Datum: shaft axis (x rearward) crosses cylinder axis (z up); mm. Design the crankcase of a 3.5 cc two-stroke boat engine. It holds:

- bearings 19 × 6, front face x −44, and 24 × 6, rear face −10.5; journal 11.97 between, intake window x −32.8 to −26.4
- crank sweep, radius 12.25
- liner 19.97, foot z 16, flange 22.4 × 2, top z 45.7, locating pin 1 × 4 at x 11.2; ports at z 28–33 rear, 28–31 sides, 25–31 front
- head: six M2.5, 26.5 circle, first 30° off x
- rear cover: face x 17, spigot 24.94, M2.5 on 23 × 23
- exhaust header: face x 19.5, bore 10.5 at z 29.5, M2.5 at (y, z) −11.3, 26.8 and 11.3, 32.2
- carburettor: spigot 10.97 × 8, leaning 30° forward from x −20.3, seat 24.5 up, O-ring 11 × 1, cross-sleeves 4.94 lying 7.3 behind, 19.6 up
- beams 30 apart, tops z 0, M3 on 21 × 37

Gas force 866 N. Yearly: 3,000.

With this many bosses, and fins wanted round the barrel, 3,000 a year justifies die casting in A380. The die parts on y = 0 and has four slides; the seats are then bored, faced and tapped. Fins are 1.3 thick in the middle at 2.8 pitch and thin toward both sides by 0.5°.

The bearing seats are 18.98 and 23.98, a shrink fit that outlasts the casting's greater expansion to about 110 °C. Between them a 12.03 bore leaves the journal 0.03 of radial clearance, which an oil film can seal. The 25 chamber clears the crank sweep by 0.25 and takes the cover's spigot.

A 12 mm cutter opens three transfer passages beside the liner, up to z 31.5, just past the port tops. The casting bulges round them to keep a 2.2 wall. The deck is at 45.5, so the liner's flange stands 0.2 proud and takes the head's clamping.

The lugs are 5.5 thick at the holes. Flats below them make the case 29.6 wide, 0.2 clear of each beam. Two cored pockets take the heavy places out of the nose.

CAD program (CadQuery, mm):

```python
"""Crankcase."""

import math

import cadquery as cq

PLAY = 0.03
LEAD_IN = 0.25
SCREW_D = 2.5
SCREW_PITCH = 0.45
JOURNAL_D = 12
WINDOW_FLOOR = 3.2
FRONT_BEARING = (7, 19, 6, 10.8)
NOSE_X = -44
REAR_X = 17
REAR_BEARING, CHAMBER_X = (12, 24, 6, 15.8), -10.5
FRONT_SEAT_X, REAR_SEAT_X = NOSE_X + FRONT_BEARING[2], CHAMBER_X - REAR_BEARING[2]
SHRINK_FIT = 0.999  # N7 seats for bearings 607 and 6901, which stay tight up to 110 C
FRONT_SEAT_D, REAR_SEAT_D = FRONT_BEARING[1] * SHRINK_FIT, REAR_BEARING[1] * SHRINK_FIT
CASE_D, AXIS_H, BEAM_GAP, DRAFT = 31, 15, 29.6, 1.5
CASE_PROFILE = [(22.5, NOSE_X), (24.5, -43.2), (26, -35), (18.4, -34.5), (20.4, -19), (30, -18.3), (30, -12.6),
                (CASE_D, -12.3), (CASE_D, REAR_X)]
CHAMBER_D, RELIEF, FRONT_RELIEF_D, REAR_RELIEF_D = 25, 0.5, 15, 19
LUG_L, LUG_SPAN, LUG_T, LUG_R, MOUNT_D, MOUNT_GRID = 30, 45, 5.5, 1.5, 3.3, (21, 37)
RIB_T, RIB_PLAN = 2.4, [(-35.5, 11.2), (-14, 16)]
KEEL_W, KEEL = 9, [(-35.5, -6), (-35.5, -12.2), (-17.5, -14.4), (-17.5, -6)]
GUSSET_T, GUSSET = 2.5, [(-13, 12), (-15, 12), (-17.6, 25), (-13, 25)]
DECK_Z, BARREL_D, WAIST_D, PASSAGE_WALL = 45.5, 31, 25, 2.2
PANEL_FRONT, PANEL_BACKS, PANEL_Y = -4.5, (10, 7), 15.6
FIN_TOP, FIN_PITCH, FIN_T, FIN_DRAFT, FIN_R = 44.7, 2.8, 1.3, 0.5, 3
FIN_ROWS = [(3, (18.3, 18.3), (15.4, 15.4), (15.4, 15.4)),  # count, half length and width, front and rear corner
            (5, (18.3, 18.3), (15.4, 15.4), (17.3, 16.4)),
            (3, (16.3, 15), (13.7, 13.7), (14, 14))]
WAIST_Z = FIN_TOP - 7 * FIN_PITCH
COVER_GRID, EAR_R, EAR_X = 23, 2.8, 8.5
COVER_TAP, HEAD_TAP, EXHAUST_TAP = 5.8, 7.5, 5
EXHAUST_X, EXHAUST_Z, EXHAUST_D, EXHAUST_BORE = 19.5, 29.5, 14, 10.5
EXHAUST_SCREWS = [(-11.3, EXHAUST_Z - 2.7), (11.3, EXHAUST_Z + 2.7)]
PASSAGE_CUTTER, PASSAGE_TOP = 12, 31.5
PASSAGES = [(0, 7, 5.5), (0, -7, 5.5), (-6, 0, 14)]  # x, y and floor of the transfer passages
INTAKE_X, INTAKE_LEAN, INTAKE_TOP, INTAKE_DS = -20.3, 30, 24.5, (18.4, 15.4)
SPIGOT_D, SPIGOT_L, SEAL_SEAT_D, SEAL_SEAT_H = 11, 8, 13.6, 0.8
INTAKE_PORT, INTAKE_SLOT, INTAKE_PORT_X = 8, 4.4, -30
CORING, CORING_Z, CORING_END = (6.4, 4), 9.6, -26  # pockets above and below the journal
CLAMP_AT, CLAMP_BOSS_D, CLAMP_BOSS_L = (7.3, 19.6), 7.6, 17
SLEEVE_D = 5
LINER_D = 20
LINER_TOP = 45.7
FLANGE_D = 22.4
FLANGE_T = 2
DOWEL_X = 11.2
DOWEL_D = 1
DOWEL_L = 4
HEAD_D = 36
HEAD_SCREW_R = 13.25
INTAKE = cq.Location((INTAKE_X, 0, 0), (0, 1, 0), -INTAKE_LEAN)
CLAMP = INTAKE * cq.Location((CLAMP_AT[0], 0, CLAMP_AT[1]))
CLAMP_SIDES = [CLAMP * cq.Location((0, 0, 0), (1, 0, 0), angle) for angle in (90, -90)]


def half_section(profile):
    """Half section of a turned shape about x, closed along the axis."""
    return [(profile[0][1], 0), *[(x, d / 2) for d, x in profile], (profile[-1][1], 0)]


def bore(at, d, depth):
    return at.circle(d / 2).extrude(-depth, combine=False)


def lead_in(d):
    """A chamfer that lets a cross-sleeve into its bore."""
    return cq.Solid.makeCone(d / 2 + LEAD_IN, d / 2, LEAD_IN, cq.Vector(0, 0, 0), cq.Vector(0, 0, -1))


def tapped(at, d, pitch, depth):
    """A blind thread; the drill goes three pitches deeper."""
    return bore(at, d, depth).union(bore(at, d - pitch, depth + 3 * pitch))


def make_fin(half, front, rear):
    """A bowed square that thins toward both sides for the die."""
    corners = [(-front[0], -front[1]), (rear[0], -rear[1]), rear, (-front[0], front[1])]
    middles = [(0, -half[1]), (half[0], 0), (0, half[1]), (-half[0], 0)]
    outline = cq.Workplane("XY").moveTo(*corners[0])
    for k, middle in enumerate(middles):
        outline = outline.threePointArc(middle, corners[(k + 1) % 4])
    plan = cq.Sketch().face(outline.close().val()).vertices().fillet(FIN_R)
    tip = FIN_T / 2 - HEAD_D * math.tan(math.radians(FIN_DRAFT))
    wedge = (
        cq.Workplane("YZ", origin=(-HEAD_D, 0, 0))
        .polyline([(HEAD_D, tip), (0, FIN_T / 2), (-HEAD_D, tip), (-HEAD_D, -tip), (0, -FIN_T / 2), (HEAD_D, -tip)])
        .close()
        .extrude(2 * HEAD_D)
    )
    return cq.Workplane("XY", origin=(0, 0, -FIN_T)).placeSketch(plan).extrude(2 * FIN_T).intersect(wedge)


def ear():
    """The upper of two bars across the rear of the case that carry the cover screws."""
    y = COVER_GRID / 2
    return (
        cq.Workplane("YZ", origin=(EAR_X, 0, 0))
        .polyline([(y, y), (0, y + 0.2), (-y, y), (0, y - 2)])
        .close()
        .offset2D(EAR_R)
        .extrude(REAR_X - EAR_X)
        .faces("<X")
        .edges()
        .fillet(EAR_R - 0.5)
    )


def exhaust_outline():
    """The exhaust flange, with straight flanks from its rim to both screw ears."""
    middle, r = (0, EXHAUST_Z), EXHAUST_D / 2
    y, z = EXHAUST_SCREWS[1][0], EXHAUST_SCREWS[1][1] - EXHAUST_Z
    tilt = math.atan2(z, y)
    wrap = math.acos((r - EAR_R) / math.hypot(y, z))

    def rim(centre, radius, angle):
        return centre[0] + radius * math.cos(angle), centre[1] + radius * math.sin(angle)

    outline = cq.Workplane("YZ", origin=(LUG_T, 0, 0)).moveTo(*rim(middle, r, tilt - wrap))
    for screw, turn in ((EXHAUST_SCREWS[1], tilt), (EXHAUST_SCREWS[0], tilt + math.pi)):
        outline = (
            outline.lineTo(*rim(screw, EAR_R, turn - wrap))
            .threePointArc(rim(screw, EAR_R, turn), rim(screw, EAR_R, turn + wrap))
            .lineTo(*rim(middle, r, turn + wrap))
            .threePointArc(rim(middle, r, turn + math.pi / 2), rim(middle, r, turn + math.pi - wrap))
        )
    return outline.close()


def panel_outline(z, back):
    return (
        cq.Workplane("XY", origin=(0, 0, z))
        .moveTo(PANEL_FRONT, PANEL_Y)
        .threePointArc((2, PANEL_Y - 0.1), (back, PANEL_Y - 0.9))
        .lineTo(back + 0.5, 0)
        .lineTo(back, 0.9 - PANEL_Y)
        .threePointArc((2, 0.1 - PANEL_Y), (PANEL_FRONT, -PANEL_Y))
        .lineTo(PANEL_FRONT - 0.5, 0)
        .close()
    )


def rib_outline(x, y):
    lean = y * math.tan(math.radians(DRAFT))
    return (
        cq.Workplane("YZ", origin=(x, 0, 0))
        .polyline([(y, 0.2), (y, 0.2 + RIB_T), (0, 0.2 + RIB_T + lean), (-y, 0.2 + RIB_T), (-y, 0.2), (0, 0.2 - lean)])
        .close()
    )


def lugs():
    """The mounting lugs, with a top that falls toward both sides."""
    slope = math.tan(math.radians(DRAFT))
    x, y, lean = LUG_L / 2, LUG_SPAN / 2, LUG_SPAN / 2 * slope
    plan = (
        cq.Sketch()
        .polygon([(x + lean, 0), (x, y), (-x, y), (-x - lean, 0), (-x, -y), (x, -y), (x + lean, 0)])
        .vertices(">Y or <Y")
        .fillet(LUG_R)
    )
    ridge = LUG_T + MOUNT_GRID[1] / 2 * slope
    eaves = ridge - LUG_SPAN * slope
    roof = (
        cq.Workplane("YZ", origin=(-LUG_L, 0, 0))
        .polyline([(-LUG_SPAN, -LUG_T), (LUG_SPAN, -LUG_T), (LUG_SPAN, eaves), (0, ridge), (-LUG_SPAN, eaves)])
        .close()
        .extrude(2 * LUG_L)
    )
    return cq.Workplane("XY").placeSketch(plan).extrude(2 * LUG_T).intersect(roof)


def case_body():
    """The outside of the crankcase, drafted for a die that parts on y = 0."""
    points = half_section(CASE_PROFILE)
    half = (
        cq.Sketch()
        .polygon([*points, points[0]])
        .vertices(cq.selectors.BoxSelector((-36, 1, -1), (-18, CASE_D, 1)))
        .fillet(1)
    )
    body = cq.Workplane("XY").placeSketch(half).revolve(360, (0, 0, 0), (1, 0, 0))
    bar = ear()
    body = body.union(bar).union(bar.rotate((0, 0, 0), (1, 0, 0), 180))
    # barrel with the walls of the transfer passages, side panels and fins
    waist = cq.Workplane("XY", origin=(0, 0, LUG_T / 2)).circle(WAIST_D / 2).extrude(WAIST_Z - LUG_T / 2)
    for x, y, _ in PASSAGES:
        waist = waist.union(
            cq.Workplane("XY", origin=(x, y, LUG_T / 2))
            .circle(PASSAGE_CUTTER / 2 + PASSAGE_WALL)
            .extrude(WAIST_Z - LUG_T / 2)
        )
    body = body.union(waist)
    body = body.union(cq.Workplane("XY", origin=(0, 0, WAIST_Z)).circle(BARREL_D / 2).extrude(DECK_Z - WAIST_Z))
    body = body.union(cq.Solid.makeLoft([panel_outline(z, back).val() for z, back in zip((1, WAIST_Z), PANEL_BACKS)]))
    z = FIN_TOP
    for count, *outline in FIN_ROWS:
        fin = make_fin(*outline)
        for k in range(count):
            body = body.union(fin.translate((0, 0, z - k * FIN_PITCH)))
        z -= count * FIN_PITCH
    body = body.union(exhaust_outline().extrude(EXHAUST_X - LUG_T))
    body = body.union(lugs())
    # ribs
    body = body.union(cq.Solid.makeLoft([rib_outline(x, y).val() for x, y in RIB_PLAN]))
    for outline, width in ((KEEL, KEEL_W), (GUSSET, GUSSET_T)):
        body = body.union(
            cq.Workplane("XZ").polyline(outline).close().extrude(width / 2, both=True, taper=2 * DRAFT)
        )
    # intake boss and the boss for its clamp
    body = body.union(cq.Solid.makeCone(INTAKE_DS[0] / 2, INTAKE_DS[1] / 2, INTAKE_TOP).moved(INTAKE))
    for side in CLAMP_SIDES:
        body = body.union(
            cq.Solid.makeCone(CLAMP_BOSS_D / 2 + 0.25, CLAMP_BOSS_D / 2, CLAMP_BOSS_L / 2).moved(side)
        )
    return body


def intake_port():
    """The cast slot from the carburettor's seat down to the shaft."""
    return (
        cq.Workplane("XY", origin=(INTAKE_PORT_X, 0, WINDOW_FLOOR))
        .slot2D(INTAKE_PORT, INTAKE_SLOT, 90)
        .extrude(INTAKE_TOP, taper=-FIN_DRAFT)
    )


def coring():
    """Two blind pockets that take the heavy places out of the nose."""
    return (
        cq.Workplane("YZ", origin=(REAR_SEAT_X + RELIEF, 0, 0))
        .pushPoints([(0, CORING_Z), (0, -CORING_Z)])
        .slot2D(*CORING)
        .extrude(CORING_END - REAR_SEAT_X - RELIEF, taper=DRAFT)
    )


case = case_body().cut(intake_port()).cut(coring())
case = case.cut(
    cq.Workplane("XY")
    .polyline(half_section([
        (FRONT_SEAT_D, NOSE_X), (FRONT_SEAT_D, FRONT_SEAT_X), (FRONT_RELIEF_D, FRONT_SEAT_X),
        (FRONT_RELIEF_D, FRONT_SEAT_X + RELIEF), (JOURNAL_D + PLAY, FRONT_SEAT_X + RELIEF),
        (JOURNAL_D + PLAY, REAR_SEAT_X - RELIEF), (REAR_RELIEF_D, REAR_SEAT_X - RELIEF), (REAR_RELIEF_D, REAR_SEAT_X),
        (REAR_SEAT_D, REAR_SEAT_X), (REAR_SEAT_D, CHAMBER_X), (CHAMBER_D, CHAMBER_X), (CHAMBER_D, REAR_X)]))
    .close()
    .revolve(360, (0, 0, 0), (1, 0, 0))
)

deck = cq.Workplane("XY", origin=(0, 0, DECK_Z))
case = (
    case.cut(bore(deck, LINER_D, DECK_Z))
    .cut(bore(deck, FLANGE_D + 0.1, DECK_Z - LINER_TOP + FLANGE_T))
    .cut(tapped(deck.polarArray(HEAD_SCREW_R, 30, 360, 6), SCREW_D, SCREW_PITCH, HEAD_TAP))
    .cut(bore(deck.pushPoints([(DOWEL_X, 0)]), DOWEL_D, DOWEL_L + 0.5))
)
for x, y, floor in PASSAGES:
    case = case.cut(bore(cq.Workplane("XY", origin=(x, y, PASSAGE_TOP)), PASSAGE_CUTTER, PASSAGE_TOP - floor))

cover_screws = cq.Workplane("YZ", origin=(REAR_X, 0, 0)).rarray(COVER_GRID, COVER_GRID, 2, 2)
case = case.cut(tapped(cover_screws, SCREW_D, SCREW_PITCH, COVER_TAP))

exhaust = cq.Workplane("YZ", origin=(EXHAUST_X, 0, 0))
case = case.cut(tapped(exhaust.pushPoints(EXHAUST_SCREWS), SCREW_D, SCREW_PITCH, EXHAUST_TAP))
case = case.cut(bore(exhaust.pushPoints([(0, EXHAUST_Z)]), EXHAUST_BORE, EXHAUST_X))

intake = cq.Workplane(cq.Plane(INTAKE * cq.Location((0, 0, INTAKE_TOP))))
case = case.cut(bore(intake, SEAL_SEAT_D, SEAL_SEAT_H)).cut(bore(intake, SPIGOT_D, SPIGOT_L + 1))

clamp_ends = [side * cq.Location((0, 0, CLAMP_BOSS_L / 2)) for side in CLAMP_SIDES]
case = case.cut(bore(cq.Workplane(cq.Plane(clamp_ends[0])), SLEEVE_D, CLAMP_BOSS_L))
for end in clamp_ends:
    case = case.cut(lead_in(SLEEVE_D).moved(end))

mount_holes = cq.Workplane("XY", origin=(0, 0, LUG_T + 1)).rarray(*MOUNT_GRID, 2, 2)
case = case.cut(bore(mount_holes, MOUNT_D, LUG_T + 1))

# flats for the beams
case = case.cut(
    cq.Workplane("XY").rarray(1, BEAM_GAP + LUG_T, 1, 2).rect(2 * LUG_L, LUG_T).extrude(-2 * LUG_T)
)
case = case.cut(cq.Workplane("XY", origin=(0, 0, -AXIS_H)).rect(4 * LUG_L, 4 * LUG_L).extrude(-CASE_D))

result = case
```
